In a toy truck's steering box, one part must hold the motor's nose and the front ends of two gear pins at their right distances. Datum: motor axis at its front face; y left, z up, depth d toward the gears.

- Motor nose: 6.15 mm across, 1.7 mm long. Its leads pass on the left, around y = 8.8, z = 0.
- Long pin, 2 mm, at y = -9.9, z = 2.0. It passes right through into the case. Its gear starts at d = 3.0; the gear's wheel, 16 mm across its teeth, spans d = 3.4 to 6.4.
- Short pin, 2 mm, at y = -6.6, z = -7.5. It ends at d = 3.8, and its gear starts at d = 7.2.
- The gears on both pins are acetal, and need 0.15 mm end play.
- Case: seats at d = 0; walls at y = 10.3, z = 12.8 and z = -15.8. Cover posts press back at d = 1.42, at y = 3.5, z = ±9.
- Steering parts sweep as far as y = -14.9.
- Load: up to 5 N sideways on the short pin.
- Grease; 60,000 a year.

Everything here serves the gear centres. Acetal suits that: it is stiff, and does not swell in damp as nylon would. The gears are acetal too, and such a pair wears and squeaks when dry, so the faces they turn against must be greased.

The part is a flat plate, 1.4 mm thick, trapped between the case's seats and the cover's posts, so it needs no screws. The long pin runs through it into the case and locates it. The nearby walls, less than 0.1 mm away, stop it from turning about that pin.

Two bosses rise toward the gears and end 0.15 mm before them, at d = 2.85 and 7.05, as thrust faces. The taller one holds the short pin in a blind 2.05 mm hole. Its root is solid: 5 N at 5.65 mm is 28 N mm, about 5 MPa on a 3.8 mm round. It must not grow thicker: the long pin's gear wheel turns 0.2 mm away.

A notch in the left edge lets the motor's leads through. All holes and bosses run one way, so a plain two-part mould opens on the motor's face.

The part in FreeCAD (millimetres):

```python
"""Gear plate. Holds the steering motor's nose and both gear pins. The long pin locates it in the case, and the walls stop it from turning.

x forward, y left, z up. The brief's datum lies at (7.5, 11.5, 34), and its depth d is 7.5 - x.
"""

import math
import FreeCAD as App
import Part
from FreeCAD import Vector

WALL = 1.1
DRAFT = 1.0
RIB_DRAFT = 0.6
LEAD_IN = 0.3
PIN_D = 2
MOTOR_NOSE_D = 6.15
MODULE = 0.5
CENTRE_PLAY = 0.1
PINION_T = 10
FIRST_T = 30
FIRST_PINION_T = 10
SECTOR_T = 58
FIRST_WHEEL_Z = 0.4
SECOND_WHEEL_Z = 4.6
END_PLAY = 0.15  # between a hub and its thrust face
STACK_GAP = 3  # from the motor's face to the gear stack


def centres(a, b):
    return MODULE * (a + b) / 2 + CENTRE_PLAY


def apex(a, ra, b, rb, side):
    """The point ra from a and rb from b, left (1) or right (-1) of the line from a to b."""
    d = math.dist(a, b)
    along = (d * d + ra * ra - rb * rb) / (2 * d)
    off, ux, uy = side * math.sqrt(ra * ra - along * along), (b[0] - a[0]) / d, (b[1] - a[1]) / d
    return a[0] + along * ux - off * uy, a[1] + along * uy + off * ux


PLINTH_H = 17
CASE_LEFT = 23
CASE_TOP = 48
STEER_MOTOR_AT, STEER_MOTOR_X, SECTOR_AT = (11.5, 34), 7.5, (-14, 29)
STEER_GEAR_AT = apex(SECTOR_AT, centres(FIRST_PINION_T, SECTOR_T), STEER_MOTOR_AT, centres(PINION_T, FIRST_T), 1)
MIDDLE_GEAR_AT = apex(STEER_GEAR_AT, centres(FIRST_PINION_T, FIRST_T), STEER_MOTOR_AT, 10, -1)
STEER_STACK_X, STEER_STEP = STEER_MOTOR_X - STACK_GAP, SECOND_WHEEL_Z - FIRST_WHEEL_Z
PLATE_T = 1.4
PLATE_RIGHT = -2
MIDDLE_PIN_X = 3.7


def oblong(y0, y1, z0, z1, r, x0, x1):
    """A block from x0 to x1, with its corners rounded in the (y, z) plane."""
    box = Part.makeBox(x1 - x0, y1 - y0, z1 - z0, Vector(x0, y0, z0))
    return box.makeFillet(r, [e for e in box.Edges if e.BoundBox.XLength > (x1 - x0) / 2])


def boss(d, at, root, tip, draft=DRAFT):
    """A round boss along x that narrows by the draft from root to tip."""
    h = abs(tip - root)
    tip_r = d / 2 - h * math.tan(math.radians(draft))
    return Part.makeCone(d / 2, tip_r, h, Vector(root, *at), Vector(math.copysign(1, tip - root), 0, 0))


def bore(solid, d, at, mouth, floor, lead=LEAD_IN):
    """A hole with a lead-in at the mouth."""
    start, way = Vector(mouth, *at), Vector(math.copysign(1, floor - mouth), 0, 0)
    solid = solid.cut(Part.makeCylinder(d / 2, abs(floor - mouth), start, way))
    return solid.cut(Part.makeCone(d / 2 + lead, d / 2, lead, start, way))


back, (my, mz), inset = STEER_MOTOR_X - PLATE_T, STEER_MOTOR_AT, WALL + 0.15
middle_face = STEER_STACK_X - STEER_STEP + END_PLAY

plate = oblong(PLATE_RIGHT, CASE_LEFT - inset, PLINTH_H + inset, CASE_TOP - inset, 2.2, back, STEER_MOTOR_X)
plate = plate.fuse(boss(4.2, STEER_GEAR_AT, back, STEER_STACK_X + END_PLAY))
plate = plate.fuse(boss(3.8, MIDDLE_GEAR_AT, back, middle_face, RIB_DRAFT)).removeSplitter()
plate = bore(plate, MOTOR_NOSE_D + 0.05, STEER_MOTOR_AT, STEER_MOTOR_X, back)
plate = bore(plate, PIN_D + 0.05, STEER_GEAR_AT, STEER_STACK_X + END_PLAY, STEER_MOTOR_X)
plate = bore(plate, PIN_D + 0.05, MIDDLE_GEAR_AT, middle_face, MIDDLE_PIN_X + 0.1, 0.15)
plate = plate.cut(oblong(my + 6.5, CASE_LEFT + 2, mz - 3, mz + 3, 1, back, STEER_MOTOR_X))  # the motor's leads

result = plate
Part.show(result)
```
